Eight of these hold the wound core of a transformer in its plastic case, four on each face, 48,000 a year in all.

Measured from the centre of the core, for one corner:
- The gap between the case floor and the core's flat face is 3.5 mm.
- The core's upright limb runs from x = 71.5 to 83.3; its top limb from y = 72.5 to 84.3.
- The case floor has two openings that must be shut against dust and fingers: x = 71 to 77, y = 68 to 75, and x = 80 to 87, y = 58 to 64.
- Ribs stand on the floor at y = 35 and x = 58, each 1.8 mm thick; the case's side wall begins at x = 89.
- The wall round the case's central window reaches out to x = 67, up to y = 56. A 1 mm fillet at the foot of this wall and of the side wall leaves the floor between them flat from x = 68 to 88.
- The wound core weighs 1.4 kg and must not rattle.
- It must stay put on the floor while the case is closed.

The job is to fill a gap whose size varies a little with tape and varnish, so the pad is soft: foam strip with adhesive on both sides, die cut. The adhesive holds it on the case floor during assembly and then grips the core.

At 5 mm free thickness it is squeezed to 3.5 mm, or 30%. That leaves some squeeze when the wound core comes out thin and some give when it comes out thick.

The outline is 20 x 46 mm. Centred at x = 78, y = 64 it covers x = 68 to 88 and y = 41 to 87, so one plain rectangle shuts both openings, lies under the corner of the core and clears the ribs, the window's wall and the side wall. The corners have a 1 mm radius to suit the steel-rule die.

CAD program (OpenSCAD, mm):

```openscad
// Pad.

$fn = 96;

PAD_L = 46;
PAD_W = 20;
PAD_T = 5;
DIE_R = 1;

module rectangle_rounded(width, height, radius) {
    offset(r = radius)
        square([width - 2 * radius, height - 2 * radius], center = true);
}

linear_extrude(height = PAD_T)
    rectangle_rounded(PAD_W, PAD_L, DIE_R);
```
